- Closes one end of a sheet-metal hood that stands on a machine's roof, over a hot resistor or a moving crank.
- Datum: the outside of the hood's flat top; depth is measured down from it.
- The hood is 1.5 mm sheet and stands 64 high over the roof. Between its sloping walls the inside is 70 wide just under the top and 100 wide at a depth of 61.
- Warm air from a fan must escape near the top of the hood.
- A 12 mm test finger must not get in anywhere.
- No load beyond handling.
- Three hoods a machine with two ends each: 720 a year.

Warm air collects under the top, so the opening belongs there. The plate simply stops short and leaves a slot 8 mm high across the full width. That is about 580 mm² of outlet, and it keeps out a 12 mm finger with 4 mm to spare. This plate needs no louvres or punched holes.

What remains is a plain trapezium, 74 wide at the top, 100 at the foot and 51.5 high. Its sloping edges follow the inner edges of the hood's walls, so it meets them corner to corner and the weld fills the angle between.

It is 1.5 mm DC01 like the hood, so the two weld evenly. It is laser cut, with no folds. The outline is symmetrical, so one piece fits either end. The foot stops 3 mm above the roof.

The part in OpenSCAD (millimetres):

```openscad
// Hood end. Stops short of the crown, which leaves the air a slot too narrow for a finger.

$fn = 96;

SHEET = 1.5;  // cabinet and covers
HOOD_H = 64;
HOOD_W = 68;
HOOD_SLOPE = 76;
HOOD_SLOT = 8;

function edge(depth) = HOOD_W / 2 + SHEET * tan(HOOD_SLOPE / 2) + (depth - SHEET) / tan(HOOD_SLOPE);

top = SHEET + HOOD_SLOT;
foot = HOOD_H - 3;

linear_extrude(SHEET)
    polygon([[-edge(top), top], [edge(top), top], [edge(foot), foot], [-edge(foot), foot]]);
```
